- Closes the right end of a laser cutter's moving gantry and holds the outer end of the beam's bellows.
- Datum, gantry at the front: x right from the machine's middle, y back from the front face, z from the floor.
- Beam end: x = 1138, y = 590 to 774, z = 950 to 1145.
- Support under it: outer side x = 1138, y = 582 to 806, z = 805 to 950. M5 threads at x = 1115: front face z = 872, rear face z = 850 and 920. It stands on a plate with the same outer side, y = 582 to 1076, z = 785 to 805.
- Bellows frame, against x = 1138 from inside: y = 535 to 805, top at 1210. Two M4 fixings at z = 1177, y = 630 and 710; nuts go on from the bellows' side.
- Neighbouring covers: from x = 1098 inward in front, from y = 809 behind.
- Fixed side panel below, top at z = 738. The gantry passes it at 100 m/min; fingers must stay out.
- A cable chain runs outside x = 1152.
- 200 a year.

Between the beam's end and the cable chain there are 14 mm, so this is a flat sheet with shallow flanges: 2 mm DC01, laser-cut, folded and powder-coated.

The lower edge is the safety point. It runs at z = 744, 6 above the fixed panel, too narrow for a finger. Below the beam the sheet is only as wide as the support. Flanges wrap round the support's front and rear, 41 wide, and reach the three M5 screws 25 in from the outside. All screws are thus on faces that can be reached, none beside the chain. These two flanges are 224.5 apart inside, 0.5 more than the support's depth: the coat on both takes 0.1 to 0.2, so at 224 the sheet would have to be forced on. The play is all at the rear flange, which leaves 0.5 to the cover behind.

Above z = 960 the plate widens to y = 525 to 808.5 and rises to 1222. Its front and top flanges, 14 wide, surround the bellows' frame with 8 to 10 mm of air and hide its edge. Two 4 mm holes take flush self-clinching M4 studs, so the frame is hung on and nutted from inside. To let the sheet fold, the front and top flanges stop 6 short of their corner, and the two lower ones 12 below the wider part.

The part in FreeCAD (millimetres):

```python
"""Right end plate."""

import FreeCAD as App
import Part
from FreeCAD import Vector

T = 2
CLEAR = {3: 3.4, 4: 4.5, 5: 5.5, 6: 6.6, 8: 9, 10: 11}  # clearance holes
HALF = 1140
INNER = 900  # half the inside width of the machine's bed
SILL = 738  # top of the side skirts
BED_TOP = 720
BLOCK_30 = (45, 6, 60, 98, 70, 40, 8, 10)
PAD = (110, 2000, 17)
GROUT_T = 3
PAD_TOP = BED_TOP + GROUT_T + PAD[2]
SADDLE_X, SADDLE_Y, SADDLE_T = (INNER + 2 * T, HALF - T), (582, 1076), 20
SADDLE_Z = (PAD_TOP + BLOCK_30[0], PAD_TOP + BLOCK_30[0] + SADDLE_T)
RISER = (SADDLE_X[1] - SADDLE_X[0], 224)
RISER_AT = (sum(SADDLE_X) / 2, SADDLE_Y[0] + RISER[1] / 2)
BEAM_Z = (950, 1145)
END_Y, END_Z, COVER_FOOT = (525, 808.5), (960, 1222), SILL + 6  # 0.5 of play on the support, for the coat; the foot is too close to the skirt for a finger
SUPPORT_SEAM = 1098
FACE_SCREWS = [(x, 872) for x in (-94, 94)]  # front threads; x from the middle of the support, here called riser
BACK_SCREWS = [(x, z) for x in (-94, 94) for z in (850, 920)]
FRAME_HOLE = 33
X_BELLOWS = (135, 1210)
X_BELLOWS_Y = 670
X_BELLOWS_HOLES = [(y, X_BELLOWS[1] - FRAME_HOLE) for y in (-40, 40)]
X, Y = Vector(1, 0, 0), Vector(0, 1, 0)


def across(axis, along, a, b):
    """The point (a, b) square to an axis, at a distance along it. Points read (y, z), (x, z) and (x, y)."""
    return {"X": Vector(along, a, b), "Y": Vector(a, along, b), "Z": Vector(a, b, along)}[axis]


def prism(axis, start, end, outline):
    """Extrudes an outline (a list of corners) from start to end along an axis."""
    points = [across(axis, start, *p) for p in outline]
    return Part.Face(Part.makePolygon(points + points[:1])).extrude(across(axis, end - start, 0, 0))


def holes(points, way, d, depth=T):
    """Cylinders that start at the points and run along way."""
    return [Part.makeCylinder(d / 2, depth, Vector(*p), way) for p in points]


def folded(axis, start, end, *path):
    """Sheet with one square fold along path, which runs on the outside of the bend; the inside radius is T."""
    first, corner, last = [across(axis, start, *p) for p in path]
    u, v = (first - corner).normalize(), (last - corner).normalize()
    centre = corner + (u + v) * (2 * T)
    middle = (u + v).normalize()
    outer = [centre - v * (2 * T), centre - middle * (2 * T), centre - u * (2 * T)]
    inner = [centre - u * T, centre - middle * T, centre - v * T]
    edges = [
        Part.LineSegment(first, outer[0]),
        Part.Arc(*outer),
        Part.LineSegment(outer[2], last),
        Part.LineSegment(last, last + u * T),
        Part.LineSegment(last + u * T, inner[0]),
        Part.Arc(*inner),
        Part.LineSegment(inner[2], first + v * T),
        Part.LineSegment(first + v * T, first),
    ]
    profile = Part.Face(Part.Wire([e.toShape() for e in edges]))
    return profile.extrude(across(axis, end - start, 0, 0))


(front, back), (step, top), face = END_Y, END_Z, SADDLE_Y[0] - T
plate = prism("X", HALF - T, HALF, [(face + 3 * T, COVER_FOOT), (back - 3 * T, COVER_FOOT), (back - 3 * T, step), (back, step), (back, top - 3 * T), (front + 3 * T, top - 3 * T), (front + 3 * T, step), (face + 3 * T, step)])
flanges = [
    folded("Z", COVER_FOOT, BEAM_Z[0] - T, (SUPPORT_SEAM + 1, face), (HALF, face), (HALF, face + 20)),
    folded("Z", SADDLE_Z[1] + T, BEAM_Z[0] - T, (HALF, back - 20), (HALF, back), (SUPPORT_SEAM + 1, back)),
    folded("Z", step, top - 3 * T, (HALF - 14, front), (HALF, front), (HALF, front + 20)),
    folded("Y", front + 3 * T, back, (HALF - 14, top), (HALF, top), (HALF, top - 20)),
]
part = plate
for flange in flanges:
    part = part.fuse(flange).removeSplitter()

cuts = holes([(RISER_AT[0] + FACE_SCREWS[1][0], face, FACE_SCREWS[1][1])], Y, CLEAR[5])
cuts += holes([(RISER_AT[0] + x, back, z) for x, z in BACK_SCREWS[2:]], -Y, CLEAR[5])
cuts += holes([(HALF, X_BELLOWS_Y + y, z) for y, z in X_BELLOWS_HOLES], -X, 4)
for hole in cuts:
    part = part.cut(hole)

result = part.removeSplitter()
Part.show(result)
```
